- Keeps an upright mast from being pulled out of a toy's motor when someone lifts the toy by the ornament on top.
- Datum: the underside of a fixed steel bridge, and the mast's axis.
- The mast, 2.0 mm, turns in a 2.15 mm hole in the bridge. Below it the mast ends in a spigot, 1.8 mm over its knurl and 1.2 mm long, with a 0.25 mm chamfer at its foot; its shoulder is 0.3 mm under the bridge.
- Below the spigot a shaft turns, its top 3.2 mm under the bridge. A pinion runs 2.7 mm to one side of the axis.
- Pull: 90 N upward, once or seldom. In running there is no load, at 130 turns a minute.
- Goes on last of the mast's parts, from below, before the shaft and its pinion are in place.
- 100,000 a year.

Ninety newtons must pass from the spigot into the bridge through a part with almost no room. A plain ring, pressed on, does it without a thread or clip.

- **Grip:** the bore is 1.7 mm on the 1.8 mm knurled spigot. The spigot's chamfer leaves 0.96 mm of the ring's 1.21 mm length to grip, and there the pull asks for 90 / (π × 1.8 × 0.96) = 17 MPa along the joint. That depends on the press fit, so it is to be tested.
- **Position:** the ring is pushed up to the mast's shoulder, which leaves the 0.3 mm of play without a gauge.
- **Outside:** 4.4 mm. It overlaps the bridge's hole by 1.1 mm all round, which gives under 8 MPa of bearing pressure, and it stays 0.5 mm clear of the pinion.

C260 brass turns against the steel bridge without seizing if the mast is lifted while running. The ring is pierced and blanked from strip.

CAD program (build123d, mm):

```python
"""Mast collar. It stands on z = 0, about the mast's axis; the bridge's underside is at z = 1.51."""

from functools import cache
from build123d import *

MAST_COLLAR_D = 4.4
MAST_COLLAR_H = 1.21
MAST_SPIGOT, KNURL = 1.8, 0.1  # diameter over the spigot's knurl, and how much smaller the bore is


def outline(points):
    """A closed outline through (x, y) or (x, y, corner radius)."""
    with BuildSketch() as sketch:
        Polygon(*[p[:2] for p in points], align=None)
        for x, y, radius in (p for p in points if len(p) == 3):
            fillet(sketch.vertices().sort_by_distance((x, y, 0))[0], radius)
    return sketch.sketch


def box(x0, x1, y0, y1, radius=None):
    return [(x, y, radius) if radius else (x, y) for x, y in ((x0, y0), (x1, y0), (x1, y1), (x0, y1))]


def turned(points, mode=Mode.ADD):
    """A body of revolution about z through (radius, z)."""
    revolve(Plane.XZ * outline(points), Axis.Z, mode=mode)


@cache
def make_mast_collar():
    with BuildPart() as collar:
        turned(box((MAST_SPIGOT - KNURL) / 2, MAST_COLLAR_D / 2, 0, MAST_COLLAR_H))
    return collar.part


result = make_mast_collar()
```
